- The shaft of a 200 W servo motor, 20,000 a year. It carries rotor, bearings and encoder, and drives the user's pulley.
- Datum: the motor's mounting face; rearward is positive.
- Pulley: 11 h6, from -30 to -5, with a 4 x 4 x 18 key open at the tip and an M4 x 8 thread in the end.
- Optional seal: runs on 14 mm, from -5 to -1.
- Front bearing: bore 15, from 1.5 to 12.5.
- Rotor core: bore 16, from 14 to 32, pressed on.
- Rear bearing: bore 12, from 34 to 44, then a 12 x 1 circlip.
- Encoder hub: bore 8, from 50 to 56.9, on a 0.5 mm shim; its set screw bears at 53.7. A circuit board lies at 59.5.
- Loads: 245 N across at -21, 98 N along either way, 1.82 N m, 5000 rpm.

All these parts slide on from the ends, so the diameters must fall away from one high point. That is a 19 mm collar, 1.5 mm long, between the front bearing and the rotor core, and both bear on it. The 16 mm core seat runs 2 mm past the core, and its end is the rear bearing's shoulder.

Bending is worst at the relief behind the pulley seat, where 10.5 mm is left: 245 × 16 / 114 = 34 MPa. Plain C45 carries that easily, so strength asks for no hardening. The optional seal does: at 5000 rpm its lip rubs at 3.7 m/s and would wear a groove in soft steel. For motors with the seal, the 14 mm track must be induction-hardened to at least 45 HRC and plunge-ground; the model doesn't call for either yet. The shaft is turned from bar and its seats are ground between centres. Reliefs 0.25 mm deep at the shoulders let the wheel run out, and the rings seat flat. The tip's countersink is 60° and 4.8 mm across: at 90°, a 60° machine centre would touch only the thread's edge. The rear cone has a 1 mm pilot hole that runs 0.5 mm past the cone's own point; without it the centre's point would have no room.

The bearing seats are 0.01 mm oversize and the core's is 0.04 mm, for press fits. The encoder end is 0.02 mm under 8, so the hub slides. A flat 0.5 mm deep under its set screw keeps burrs from jamming it. The keyway is 3.98 mm wide, which holds the key tight.

CAD program (CadQuery, mm):

```python
"""Shaft."""

from math import copysign, radians, tan
import cadquery as cq

PILOT_H = 5
STACK_FROM = 14
LEAD_IN = 0.4
FRONT_BEARING, FRONT_BEARING_Z = (15, 35, 11, 21.4), 1.5
REAR_BEARING, REAR_BEARING_Z = (12, 32, 10, 18.4), 34
CLIP_GROOVE_D = 11.5
CLIP_GROOVE_W = 1.1
REAR_LIP = REAR_BEARING_Z + REAR_BEARING[2]
SHAFT_D, SHAFT_TIP, SHAFT_THREAD, SHAFT_SINK = 11, -30, 8, 4.8
KEY_W = 4
KEY_LENGTH = 18
KEYWAY_W = 3.98
KEYWAY_DEPTH = 2.5
JOURNAL_D, JOURNAL_FROM = 14, -PILOT_H
COLLAR_D, CORE_SEAT_D, STUB_D, SHAFT_END, SHAFT_DRILLED = 19, 16, 8, 56.5, 11
BEARING_FIT, CORE_FIT, HUB_PLAY = 0.01, 0.04, 0.02  # k5 journals, core pressed on H7/s6, sliding hub
UNDERCUT_W, UNDERCUT, CENTRE_D, CENTRE_PILOT = 1.3, 0.25, 2.5, 1  # grinding reliefs, and centre hole with its pilot
CENTRE_DEPTH = CENTRE_D / 2 / tan(radians(30))
FLAT_DEPTH, FLAT_W = 0.5, 4  # under the hub's set screw
HUB_FROM = 50
SET_SCREW_Z = 53.7
SHIM_T = 0.5
STUB_FROM = HUB_FROM - SHIM_T


def turned(corners):
    """A half section through corners (radius, z), revolved about z."""
    return cq.Workplane("XZ").polyline(corners).close().revolve(360, (0, 0), (0, 1))


def drilling(d, depth, thread=0, thread_depth=0):
    """A blind hole down from z = 0 that ends in the drill's point, tapped or plain."""
    mouth = [(thread / 2, 0), (thread / 2, -thread_depth), (d / 2, -thread_depth)] if thread else [(d / 2, 0)]
    return turned([(0, 0), *mouth, (d / 2, -depth), (0, -depth - 0.3 * d)])


COLLAR_FROM = FRONT_BEARING_Z + FRONT_BEARING[2]
SHAFT_SEATS = [(SHAFT_D, SHAFT_TIP, JOURNAL_FROM), (FRONT_BEARING[0] + BEARING_FIT, FRONT_BEARING_Z - 0.5, COLLAR_FROM),
               (CORE_SEAT_D + CORE_FIT, REAR_BEARING_Z, STACK_FROM), (REAR_BEARING[0] + BEARING_FIT, STUB_FROM, REAR_BEARING_Z),
               (STUB_D - HUB_PLAY, SHAFT_END, STUB_FROM)]


def shaft_halves():
    """The outline of the front and of the rear half, each from its own end to the collar."""
    def seat(d, free, shoulder, foot=0):
        lead = d / 2 - foot if foot else LEAD_IN
        return [(d / 2 - lead, free), (d / 2, free + copysign(lead, shoulder - free)), (d / 2, shoulder)]

    out, bearing, core, rear, stub = SHAFT_SEATS
    front = [*seat(*out), (JOURNAL_D / 2 - LEAD_IN, JOURNAL_FROM), (JOURNAL_D / 2, JOURNAL_FROM + LEAD_IN), *seat(*bearing, JOURNAL_D / 2), (COLLAR_D / 2, COLLAR_FROM)]
    back = [*seat(*stub), *seat(*rear), *seat(*core), (COLLAR_D / 2, STACK_FROM)]
    return front, back


def undercuts():
    """Grinding reliefs as root radius, from, to."""
    return [(d / 2 - UNDERCUT, *sorted((b, b + (UNDERCUT_W if a > b else -UNDERCUT_W)))) for d, a, b in SHAFT_SEATS]


front, rear = shaft_halves()
shaft = turned([(0, SHAFT_TIP), *front, *reversed(rear), (0, SHAFT_END)])
for r, a, b in [*undercuts(), (CLIP_GROOVE_D / 2, REAR_LIP, REAR_LIP + CLIP_GROOVE_W)]:
    shaft = shaft.cut(turned([(r, a), (r + 1, a), (r + 1, b), (r, b)]))

tapped = drilling(3.3, SHAFT_DRILLED, 4, SHAFT_THREAD).rotate((0, 0, 0), (1, 0, 0), 180)
shaft = shaft.cut(tapped.translate((0, 0, SHAFT_TIP)))
sink_depth = SHAFT_SINK / 2 / tan(radians(30))
shaft = shaft.cut(turned([(0, SHAFT_TIP), (SHAFT_SINK / 2, SHAFT_TIP), (0, SHAFT_TIP + sink_depth)]))  # seats the machine centre

shaft = shaft.cut(turned([(0, SHAFT_END), (CENTRE_D / 2, SHAFT_END), (0, SHAFT_END - CENTRE_DEPTH)]))
shaft = shaft.cut(drilling(CENTRE_PILOT, CENTRE_DEPTH + 0.5).translate((0, 0, SHAFT_END)))  # room for the centre's point

keyway = (
    cq.Workplane("YZ", origin=(SHAFT_D / 2 - KEYWAY_DEPTH, 0, SHAFT_TIP))
    .slot2D(2 * KEY_LENGTH + KEYWAY_W, KEYWAY_W, 90)
    .extrude(KEY_W)
)
flat = (
    cq.Workplane("YZ", origin=(STUB_D / 2 - FLAT_DEPTH, 0, SET_SCREW_Z))
    .rect(STUB_D, FLAT_W)
    .extrude(1)
)
result = shaft.cut(keyway).cut(flat)
```
